Job: hold a 200 W servo motor in a robot's elbow, and let it be shifted to tension its belt.

All sizes are from the motor's axis. The motor is 60 mm square, with a 50 mm pilot 3 mm high and four clearance holes for M4 on a 70 mm circle at 45°. It hangs behind a window 72 mm wide in the housing, with its face level with the housing's seat. The seat runs up both sides of the window, out to 55 mm from the axis, with M4 threads at ±43 across and ±22 up. Motor leads pass through the window lower down, so leave it open from 35 mm below the axis.

The belt pulls mainly sideways, with about 75 N at peak plus its preload. It needs ±2 mm of sideways adjustment, to slip it on and to tension it. The motor weighs 1.3 kg. 400 pieces a year.

This is a flat bridge across the window, so it is laser cut from 4 mm mild steel, tapped and zinc plated.

It measures 104 × 64 mm. That bears on 16 mm of seat at each side, and stops 32 mm below the axis, so the leads still pass. A 50.3 mm hole takes the motor's pilot. The motor's screws come from behind, through its own flange, so the plate carries the threads: four M4, with nearly six turns in 4 mm. No nuts stand in the belt's way.

Four slots, 4.5 mm wide, lie over the housing's threads at ±43 and ±22. Each allows 4 mm of travel, which gives ±2 mm about the nominal place. They run sideways, along the belt's main pull. Outside each slot 4.75 mm of steel remains. Once the belt is tight, four M4 screws hold the plate by friction.

CAD program (CadQuery, mm):

```python
"""Forearm motor plate."""

import cadquery as cq

CLEARANCE = {3: 3.4, 4: 4.5, 5: 5.5, 6: 6.6, 8: 9, 10: 11, 12: 13.5}

# 200 W, 0.64 N m
MOTOR_PILOT = 50
MOTOR_PCD = 70
MOTOR_SCREW = 4

MOTOR_PLATE_T = 4
J4_PLATE = (104, 64)
J4_PLATE_R = 8
J4_PLATE_SCREWS = (86, 44)
SLIDE_OUT = 2  # travel in the slots, each way

result = (
    cq.Workplane("XY")
    .box(*J4_PLATE, MOTOR_PLATE_T, centered=(True, True, False))
    .edges("|Z")
    .fillet(J4_PLATE_R)
    # motor pilot
    .faces(">Z")
    .workplane(origin=(0, 0, 0))
    .hole(MOTOR_PILOT + 0.3)
    # slots for the plate's screws
    .faces(">Z")
    .workplane(origin=(0, 0, 0))
    .rarray(*J4_PLATE_SCREWS, 2, 2)
    .slot2D(2 * SLIDE_OUT + CLEARANCE[4], CLEARANCE[4])
    .cutThruAll()
    # motor screws, tapped through
    .faces(">Z")
    .workplane(origin=(0, 0, 0))
    .polarArray(MOTOR_PCD / 2, 45, 360, 4)
    .hole(MOTOR_SCREW)
)
```
